Each sprung drive wheel of a small robot slides up and down on two upright rods. One block holds the rods' lower ends on the base plate, and the same block turned over holds the upper ends under the deck.

Datum: middle of the mounting face.
- Rods: 11.87 mm after coating, at ±40 along the block, each pulled down by its own M6 screw.
- Round each rod, a face 26 above the datum carries a rubber ring below, or a spring of 20.5 outside diameter above.
- Plate and deck have holes for M6 at ±15. The base plate also has 4 mm pin holes at ±23, which set the wheel's toe.
- A clamp 44 long, centred between the rods, comes down to 20 above the datum at full travel.
- Each rod brings a bending moment of up to 4.8 N m.
- 800 a year.

One shape for top and bottom means one fixture for all 800. I mill it from 6061 bar in two set-ups, 24 wide and 104 long. The width covers the spring's 20.5, and the ends leave 6 mm of metal beyond each rod.

The rod bores are 11.9, so a coated rod has 0.03 of play, and they run the full 26 depth to hold it upright. A 0.5 chamfer leads the rod in.

Between the rods the clamp needs room, so a notch 55 wide leaves a 10 mm web. That clears the clamp by 10 below and 5.5 at each end. The two M6 threads and the two 4 mm pin holes go through this web. The upper blocks have the pin holes too and leave them empty, which costs less than a second part.

CAD program (CadQuery, mm):

```python
"""Guide block."""

import cadquery as cq

GUIDE_Y = 40
GUIDE_SEAT = 11.9
BLOCK, BLOCK_NOTCH, BLOCK_WEB, BLOCK_SCREW_Y = (24, 104, 26), 55, 10, 15
BLOCK_PIN, BLOCK_PIN_Y = (4, 16), 23  # spring pins set the wheels' toe
LEAD_IN = 0.5
ON_FLOOR = (True, True, False)

notch = (
    cq.Workplane("XY", origin=(0, 0, BLOCK_WEB))
    .box(2 * BLOCK[0], BLOCK_NOTCH, BLOCK[2], centered=ON_FLOOR)
)

block = (
    cq.Workplane("XY")
    .box(*BLOCK, centered=ON_FLOOR)
    .edges("|Z")
    .fillet(3)
    .cut(notch)  # room for the clamp
    .copyWorkplane(cq.Workplane("XY", origin=(0, 0, BLOCK[2])))
    .pushPoints([(0, -BLOCK_SCREW_Y), (0, BLOCK_SCREW_Y)])
    .hole(6)
    .pushPoints([(0, -BLOCK_PIN_Y), (0, BLOCK_PIN_Y)])
    .hole(BLOCK_PIN[0])
    .pushPoints([(0, -GUIDE_Y), (0, GUIDE_Y)])
    .cskHole(GUIDE_SEAT, GUIDE_SEAT + 2 * LEAD_IN, 90)
)

result = block
```
